This frame carries every other piece of a hand-cranked music movement and passes the sound into its box. Datum: x along the crank shaft toward its tip, y along the drum, z up from the underside.

- Shaft: 2.8 mm, at y 0, z 18.5, carried at x ±11 under flat caps 0.7 mm thick with 1.65 mm holes at y ±3. Its tip thrusts toward +x at x 18.8.
- Drum: at x 0, z 12.8, 15.4 mm across. A 2 mm journal ends at y -2.8, and a 3.8 mm hub face runs at y -1.25. An M4 pivot screw, y 26.6 to 31.1, is set lengthwise, then fixed.
- Comb: underside at z 13.8, y 6.9 to 22.7. Its heel reaches to x 30.9, and its teeth spring free from a slanted line, from x 24.3 at y 6.9 to x 19.4 at y 22.7; M3 x 6 screws at (27.1, 10.3) and (24.2, 19.4).
- M2 mounting screws: (25.3, 0.7), (25.3, 28.7), (-12, 14.7).
- Loads: 23 N down at x -11, 13 N up at x 11.
- Room: 55 x 45 x 25 mm.
- Gold-coloured; 500,000 a year.

Two axes and a comb seat must agree closely, so one tool should make them all. I choose a zinc die casting, plated gold.

Every bearing opens upward and comes out with the mould's straight pull: shaft slots 2.95 mm wide, a journal notch of 2.12 mm and a pivot fork of 4.12 mm. Outer faces have about 1° of draft. Plate and seat are hollow from below, with walls of about 1.1 mm, to save mass.

Four 1.5 mm studs are cast on the posts and staked to 2.2 mm heads over the caps, which saves four screws. The fork's prongs are cast 0.5 mm too high. Struck down, they form lips that leave a 3 mm opening above the 4 mm screw and bite its thread, so the screw stays where it was set.

A separate post, tied to its neighbour by a 1.3 mm web, takes the shaft's thrust. The comb seat keeps a 4.8 mm roof, which the M3 screws fill with thread.

CAD program (FreeCAD, mm):

```python
"""Base."""

from math import degrees, radians, tan
import FreeCAD as App
import Part
from FreeCAD import Vector

SHAFT_Z, DRUM_Z = 18.5, 12.8
PLAY = 0.15
JOURNAL_PLAY = 0.12
SHAFT_FLOAT = 0.05
DRAFT = 1
LEFT, RIGHT, FRONT, FRONT_STEP, BACK, PLATE_H = -13, 32.4, -4.8, -2.2, 31.5, 4.7
CORNER_R, BLEND_R = 3.5, 0.4
POST_X = 11
STOP_X, STOP_Y, STOP_W, STOP_L = 19.9, 0.4, 2.5, 5
WEB_T, WEB_TOP = 1.3, 9
WALL_FRONT, WALL_BACK, WALL_TOP = -2.9, -1.1, 11.7
NOTCH_BLOCK_W, NOTCH_TOP = 4.7, 13.6
WINDOW_X, WINDOW_LEFT, WINDOW_FRONT, WINDOW_NEAR, WINDOW_STEP, WINDOW_FAR = 8.6, -10.5, -0.9, 5.8, 23.3, 28
LEDGE_H, RIM_TOP = 1.5, 5.7
RIM_BEND, RIM_W = 13, 2.6  # where the far rim swings in to the comb seat
LUG_Y, LUG_W, LUG_TOP = 26.8, 7.2, 15.2  # forked pivot lug
FORK_W, LIP_L = 3, 3.2  # its prongs are struck down into two lips that bite the pivot screw's thread
MOUNT_Y, MOUNT_SPAN, MOUNT_RIGHT, MOUNT_LEFT = 14.7, 28, 25.3, -12
MOUNT_D, MOUNT_SINK_D, BOSS_D = 2.4, 3.3, 6  # clearance for M2 screws
CORE_WALL, SEAT_ROOF = 1.1, 4.8  # plate and seat are cored
MARKS = [(29.1, 4.2, PLATE_H, 2.4), (-7.5, 29.8, RIM_TOP, 2.4), (-5.8, -2.05, WALL_TOP, 1.1), (5.8, -2.05, WALL_TOP, 1.1)]  # ejector marks: x, y, z, d
MARK_H = 0.1
STUBS, STUB_H, STUB_T = [(-8, 6, FRONT), (15.5, 28, FRONT_STEP)], 0.9, 0.15  # where gate and overflow are trimmed off: x from, x to, y
STUD_Y, STUD_D, HEAD_D, HEAD_H = 3, 1.5, 2.2, 0.7
CAP_T = 0.7
SHAFT_D = 2.8
PIN_D = 2
LEAD_IN = 0.3
PIVOT_D = 4
TOOTH_PITCH, COMB_Y, COMB_TOP, COMB_T = 0.9, 6.9, 15, 1.2
SLOT_W = 0.4  # gap between the comb's teeth
COMB_END = 30.9
COMB_R = 2
BASS_ROOT, ROOT_STEP = 24.2, 0.28
SEAT_L = 0.2
SCREWS = [(27.1, 10.3), (24.2, 19.4)]
SCREW_D = 3
SEMITONES = [0, 2, 4, 5, 7, 9, 10, 12, 14, 16, 17, 19, 19, 21, 21, 22, 24, 24]  # of each tooth above A4; notes that repeat have two teeth
TOOTH_W = TOOTH_PITCH - SLOT_W
TRACKS = [COMB_Y + TOOTH_W / 2 + i * TOOTH_PITCH for i in range(len(SEMITONES))]
COMB_FAR, SEAT_TOP = TRACKS[-1] + TOOTH_W / 2, COMB_TOP - COMB_T
POST_TOP = SHAFT_Z + SHAFT_D / 2 + SHAFT_FLOAT
MOUNTS = [(MOUNT_RIGHT, MOUNT_Y - MOUNT_SPAN / 2), (MOUNT_RIGHT, MOUNT_Y + MOUNT_SPAN / 2), (MOUNT_LEFT, MOUNT_Y)]
POSTS = [(-POST_X, 0), (POST_X, 0)]
STUDS = [(x, y) for x, _ in POSTS for y in (-STUD_Y, STUD_Y)]
UP = Vector(0, 0, 1)


def root_x(y):
    """The slanted line on which the teeth spring from the heel."""
    return BASS_ROOT - ROOT_STEP * (y - TRACKS[0]) / TOOTH_PITCH


def seat_x(y):
    return root_x(y) + SEAT_L


def lean(height):
    return height * tan(radians(DRAFT))


def rounded(corners, z, inset=0):
    """The edges of a level outline through (x, y, radius) corners, counterclockwise, moved in by an inset."""
    points = [Vector(x, y, z) for x, y, _ in corners]
    bends = []
    for before, point, after, (_, _, r) in zip(points[-1:] + points, points, points[1:] + points[:1], corners):
        # inward normals of the sides that meet here
        a = UP.cross(point - before).normalize()
        b = UP.cross(after - point).normalize()
        miter = (a + b) * (1 / (1 + a.dot(b)))
        if r:
            if a.cross(b).z < 0:  # inside corner
                r = -r
            centre = point + miter * r
            bends.append([centre - n * (r - inset) for n in (a, (a + b).normalize(), b)])
        else:
            bends.append([point + miter * inset])
    edges = []
    for bend, following in zip(bends, bends[1:] + bends[:1]):
        if len(bend) == 3:
            edges.append(Part.Arc(*bend).toShape())
        if bend[-1].distanceToPoint(following[0]) > 1e-6:
            edges.append(Part.LineSegment(bend[-1], following[0]).toShape())
    return edges


def block(x0, x1, y0, y1, r=0):
    return [(x0, y0, r), (x1, y0, r), (x1, y1, r), (x0, y1, r)]


def drafted(corners, foot, top, slope=DRAFT, blend=0):
    """An outline raised from foot to top, with draft all round and a blend at its top edge."""
    low = rounded(corners, foot)
    high = rounded(corners, top, (top - foot) * tan(radians(slope)))
    faces = [Part.Face(Part.Wire(low)), Part.Face(Part.Wire(high))]
    for a, b in zip(low, high):
        a0, a1 = [a.valueAt(t) for t in a.ParameterRange]
        b0, b1 = [b.valueAt(t) for t in b.ParameterRange]
        if isinstance(a.Curve, Part.Circle):
            angle = degrees(a.LastParameter - a.FirstParameter)
            faces.append(Part.LineSegment(a0, b0).toShape().revolve(a.Curve.Center, a.Curve.Axis, angle))
        else:
            faces.append(Part.Face(Part.makePolygon([a0, a1, b1, b0, a0])))
    shell = Part.Shell(faces)
    if shell.Volume < 0:  # inside out
        shell.reverse()
    prism = Part.Solid(shell)
    if blend:
        prism = prism.makeFillet(blend, [e for e in prism.Edges if e.BoundBox.ZMin > top - 0.01])
    return prism


def placed(tool, points):
    """Copies of a solid at some points."""
    return [tool.translated(Vector(*point)) for point in points]


def slot(reach, width, corner):
    """A slot along X, open at the top, with rounded corners at its floor."""
    box = Part.makeBox(2 * reach, width, 3 * width, Vector(-reach, -width / 2, 0))
    return box.makeFillet(corner, [e for e in box.Edges if e.BoundBox.ZMax < 0.01 and e.BoundBox.XLength > reach])


def base_cores():
    """The hollows under the plate, the front rail and the comb seat"""
    w = CORE_WALL
    near, far, right = WINDOW_NEAR - w, WINDOW_STEP + w, RIGHT - w
    plate = [(POST_X - w, FRONT_STEP + w, 0.6), (right, FRONT_STEP + w, CORNER_R - w), (right, BACK - w, CORNER_R - w),
             (RIM_BEND + w, BACK - w, 0.6), (RIM_BEND + w, far, 0.6), (seat_x(far) + 1.3 * w, far, 2),
             (seat_x(near) + 1.3 * w, near, 2), (POST_X - w, near, 0.6)]
    cores = drafted(plate, 0, PLATE_H - w, 3 * DRAFT, BLEND_R)
    for outline in (block(-POST_X, POST_X, FRONT + w, WINDOW_FRONT - w, 0.6), block(LEFT + w, w - POST_X, FRONT_STEP + w, near, 0.6)):
        cores = cores.fuse(drafted(outline, 0, PLATE_H - w, 3 * DRAFT, BLEND_R))
    cores = cores.cut(placed(Part.makeCone(MOUNT_D / 2 + w, MOUNT_D / 2 + w + 2 * lean(PLATE_H), PLATE_H), MOUNTS))
    near, far, right = COMB_Y + w, COMB_FAR - w, COMB_END - w + lean(SEAT_TOP)
    seat = [(seat_x(near) + 1.4 * w, near, 1), (right, near, 1), (right, far, 1), (seat_x(far) + 1.4 * w, far, 1)]
    return cores.fuse(drafted(seat, 0, SEAT_TOP - SEAT_ROOF, 2 * DRAFT, BLEND_R))


inset, post_r, rim_end = lean(PLATE_H) + 0.05, -LEFT - POST_X, seat_x(COMB_FAR) + RIM_W
plate = [(LEFT, FRONT, post_r), (-LEFT, FRONT, post_r), (-LEFT, FRONT_STEP, 0.5), (RIGHT, FRONT_STEP, CORNER_R),
         (RIGHT, BACK, CORNER_R), (LEFT, BACK, CORNER_R)]
rim = [(LEFT + inset, WINDOW_FAR - 1.5, 0), (WINDOW_X, COMB_FAR - 2, 0), (rim_end, COMB_FAR - 2, 0), (rim_end, COMB_FAR + RIM_W, 1.5),
       (RIM_BEND + RIM_W, COMB_FAR + RIM_W, 1.5), (RIM_BEND + RIM_W, BACK - inset, 3), (LEFT + inset, BACK - inset, CORNER_R - inset)]
window = [(-WINDOW_X, WINDOW_FRONT, 0.5), (WINDOW_X, WINDOW_FRONT, 0.5), (WINDOW_X, WINDOW_NEAR, 1.5), (seat_x(WINDOW_NEAR), WINDOW_NEAR, 1),
          (seat_x(WINDOW_STEP), WINDOW_STEP, 0.5), (RIM_BEND, WINDOW_STEP, 1.5), (RIM_BEND, WINDOW_FAR, 2.5),
          (WINDOW_LEFT, WINDOW_FAR, 1.5), (WINDOW_LEFT, WINDOW_NEAR, 0.5), (-WINDOW_X, WINDOW_NEAR, 1)]

# comb seat, front wall and the web to the stop post, with blends at their feet
seat = block(RIM_BEND + RIM_W, COMB_END + lean(SEAT_TOP), COMB_Y - inset, COMB_FAR + inset, COMB_R)
base = drafted(plate, 0, PLATE_H).multiFuse([
    drafted(seat, PLATE_H, SEAT_TOP),
    drafted(block(-POST_X, POST_X, WALL_FRONT, WALL_BACK), PLATE_H, WALL_TOP),
    drafted(block(POST_X, STOP_X, STOP_Y - WEB_T / 2, STOP_Y + WEB_T / 2), PLATE_H, WEB_TOP),
])
plate_top = [f for f in base.Faces if f.BoundBox.ZLength < 0.01 and abs(f.CenterOfMass.z - PLATE_H) < 0.01][0]
feet = [wire for wire in plate_top.Wires if not wire.isSame(plate_top.OuterWire)]
base = base.makeFillet(BLEND_R, [e for foot in feet for e in foot.Edges])
rise = lean(WALL_TOP - PLATE_H)
notch_block = block(-NOTCH_BLOCK_W / 2, NOTCH_BLOCK_W / 2, WALL_FRONT + rise, WALL_BACK - rise)
base = base.fuse(drafted(notch_block, WALL_TOP, NOTCH_TOP, blend=BLEND_R)).fuse(drafted(rim, PLATE_H, RIM_TOP))

# the window under drum and comb trims wall, seat and far rim
base = base.cut(drafted(window, 0, COMB_TOP, -2 * DRAFT))
base = base.fuse(drafted(block(LEFT + 1, -WINDOW_X - 0.1, 0, WINDOW_FAR + 1), 0, LEDGE_H))
base = base.multiFuse(placed(Part.makeCone(BOSS_D / 2, BOSS_D / 2 - lean(PLATE_H), PLATE_H), MOUNTS[-1:]))
base = base.fuse(drafted(block(-LUG_W / 2, LUG_W / 2, LUG_Y, BACK - 0.2, 1), 0, LUG_TOP))

# bearing posts with their studs, and stop post
posts = [drafted(block(x - post_r, x + post_r, FRONT, -FRONT, post_r), 0, POST_TOP) for x, _ in POSTS]
studs = placed(Part.makeCylinder(STUD_D / 2, CAP_T), [(x, y, POST_TOP) for x, y in STUDS])
head = Part.makeCylinder(HEAD_D / 2, HEAD_H)
head = head.makeFillet(HEAD_H - 0.05, [e for e in head.Edges if e.BoundBox.ZMin > HEAD_H - 0.01])
stop = block(STOP_X - STOP_W / 2, STOP_X + STOP_W / 2, STOP_Y - STOP_L / 2, STOP_Y + STOP_L / 2, 1.1)
base = base.multiFuse(posts)
base = base.multiFuse(studs)
base = base.multiFuse(placed(head, [(x, y, POST_TOP + CAP_T) for x, y in STUDS]))
base = base.fuse(drafted(stop, PLATE_H, POST_TOP, 0.8 * DRAFT, BLEND_R))

# open bearings: shaft slots, journal notch and pivot fork, each with the height of its floor
for floor, turn, width, corner, reach in [((0, 0, SHAFT_Z - SHAFT_D / 2 - SHAFT_FLOAT), 0, SHAFT_D + PLAY, SHAFT_D / 2, -LEFT),
                                          ((0, WALL_FRONT, DRUM_Z - PIN_D / 2), 90, PIN_D + JOURNAL_PLAY, BLEND_R, -WALL_FRONT),
                                          ((0, BACK, DRUM_Z - PIVOT_D / 2), 90, PIVOT_D + JOURNAL_PLAY, PIVOT_D / 2, BACK - LUG_Y)]:
    bearing = slot(reach, width, corner).rotated(Vector(0, 0, 0), UP, turn)
    base = base.cut(bearing.translated(Vector(*floor)))

base = base.cut(base_cores())
sink_r = MOUNT_D / 2 + 2 * lean(PLATE_H)
mount_hole = Part.makeCone(MOUNT_D / 2, sink_r, PLATE_H - LEAD_IN).fuse(
    Part.makeCone(sink_r, MOUNT_SINK_D / 2, LEAD_IN, Vector(0, 0, PLATE_H - LEAD_IN))
)
base = base.cut(placed(mount_hole, MOUNTS))
screw_l = SEAT_ROOF + BLEND_R
base = base.cut(placed(Part.makeCylinder(SCREW_D / 2, screw_l), [(x, y, SEAT_TOP - screw_l) for x, y in SCREWS]))

for x, y, z, d in MARKS:
    base = base.fuse(Part.makeCylinder(d / 2, MARK_H, Vector(x, y, z)))
for x0, x1, y in STUBS:
    base = base.fuse(drafted(block(x0, x1, y - STUB_T, y + STUB_T), 0, STUB_H, 2 * DRAFT))

# the fork's lips
lip_h = LUG_TOP - DRUM_Z
lip_y = (LUG_Y + BACK) / 2 - LIP_L / 2
lips = Part.makeBox(PIVOT_D + 1, LIP_L, lip_h, Vector(-(PIVOT_D + 1) / 2, lip_y, DRUM_Z))
lips = lips.cut(Part.makeCylinder(PIVOT_D / 2, LIP_L, Vector(0, lip_y, DRUM_Z), Vector(0, 1, 0)))
lips = lips.cut(Part.makeBox(FORK_W, LIP_L, lip_h, Vector(-FORK_W / 2, lip_y, DRUM_Z)))
base = base.fuse(lips)

result = base.removeSplitter()
Part.show(result)
```
